Disks that spin at 7,200 rpm drag air round with them, and its eddies shake the heads. A fixed blade in each gap between two disks is to calm it. Datum: the spindle axis, and the plane on which the blade's mounts rest.

- Disks: 95 mm across. The lower one's face is 0.715 mm below the datum plane, the upper one's 2.515 mm above it. The blade must never touch them.
- Mounts: three M2 screws on radius 52, at 215°, 325° and 42°, with 3.5 mm of room round each.
- Two separators stack on the same screws, 4.5 mm apart.
- Free space: 180° to 413°, from radius 16.2 to 48. Heads and arms sweep the rest.
- Clean air up to 60 °C; no loose particles.
- Two per drive, 1,000,000 a year.

The gap is 3.23 mm, and the blade has to fill much of it without touching. I make it 1.8 mm thick, which leaves 0.7 mm on each side.

It is held only at its rim, so it must be stiff: aluminium A380 is over twenty times stiffer than acetal. It is die-cast flat and tumbled to take off loose burrs. Tumbling leaves grit and aluminium dust, which would wreck the heads, so the blade is then washed in an ultrasonic bath, rinsed in clean water and dried.

The blade runs from 185° to 410° and from radius 26 to 47.6, with rounded corners. Three lugs, 6 mm wide, carry it out to the screws. Each lug is 4.5 mm high, exactly one disk pitch, so the second separator stands on the first and no loose spacers are needed. The screw holes are cored with 4.5° of draft and widen downwards from 2.5 mm, so M2 screws pass without drilling.

CAD program (OpenSCAD, mm):

```openscad
// Separator. A blade that calms the air between two platters

$fn = 96;

DISK_PITCH = 4.5;
SEPARATOR_T = 1.8;
SEPARATOR_R = [26, 47.6];
SEPARATOR_ARC = [185, 410];
LUG_R = 52;
LUG_W = 6;
LUG_ANGLES = [215, 325, 42];

eps = 0.01;

module sector(radii, start, end) {
    polygon(concat(
        [for (a = [start:end]) radii[1] * [cos(a), sin(a)]],
        [for (a = [end:-1:start]) radii[0] * [cos(a), sin(a)]]
    ));
}

module lugs() {
    for (angle = LUG_ANGLES)
        rotate(angle) translate([LUG_R, 0]) children();
}

module separator() {
    linear_extrude(SEPARATOR_T) {
        offset(r = 2) offset(delta = -2)
            sector(SEPARATOR_R, SEPARATOR_ARC[0], SEPARATOR_ARC[1]);
        lugs() hull() {
            circle(d = LUG_W);
            translate([-6, 0]) circle(d = LUG_W);
        }
    }
}

module bosses() {
    h = DISK_PITCH - SEPARATOR_T;
    r = LUG_W / 2 - 0.1;
    translate([0, 0, SEPARATOR_T - eps])
        lugs() cylinder(h = h + eps, r1 = r + eps * tan(3), r2 = r - h * tan(3));
}

// radius 1.25 at the top, wider towards the bottom
module holes() {
    translate([0, 0, -eps])
        lugs() cylinder(
            h = DISK_PITCH + 2 * eps,
            r1 = 1.25 + (DISK_PITCH + eps) * tan(4.5),
            r2 = 1.25 - eps * tan(4.5)
        );
}

difference() {
    union() {
        separator();
        bosses();
    }
    holes();
}
```
